- End member of a hatch frame, one at the top and one at the bottom of the pilot's door.
- It joins two upright ribs of 20 × 20 aluminium tube, whose facing sides are 700 mm apart.
- Its outer face lies flush with the ribs, and a 0.8 mm aluminium skin covers both.
- A hollow rubber seal presses on the skin's edge beside it with 50 N/m. The seal's middle runs 16 mm above the top rail and 33 mm below the bottom one, where only the skin backs it. The seal is squeezed by 1.6 mm and must stay closed along the whole edge.
- The hatch is swung open by hand every day, so it should be light.
- Rain, -10 to 45 °C.
- 12 a year.

Stiffness decides this piece, since a rail that bows opens the seal in the middle. The seal pushes with 0.05 N/mm over the 700 mm span. A 20 × 20 × 1.5 tube has a second moment of 6,370 mm⁴ and bows by 0.36 mm, even without help from the skin. At the bottom the skin reaches 33 mm past the rail to the seal's middle and bends there by another 0.20 mm, and the rail's twist adds 0.02 mm. The seal opens by 0.58 mm in all, which leaves 1.0 mm of the 1.6 mm squeeze.

The 20 mm depth matches the ribs, so the skin lies on one level and the corner welds are plain butts. The flat outer face gives a 20 mm glue strip.

It is 6061-T6 tube sawn square to length, with no holes. Top and bottom rails are the same piece.

CAD program (CadQuery, mm):

```python
"""Hatch rail."""

import cadquery as cq

HOOP_D = 20
TUBE_WALL = 1.5
HATCH_RIB = 20
HATCH_RIB_Y = 360
RAIL_HALF = HATCH_RIB_Y - HATCH_RIB / 2
width = HATCH_RIB
half = RAIL_HALF
wall = TUBE_WALL

result = (
    cq.Workplane("XZ", origin=(0, 0, -HOOP_D / 2))
    .rect(width, HOOP_D)
    .rect(width - 2 * wall, HOOP_D - 2 * wall)
    .extrude(half, both=True)
)
```
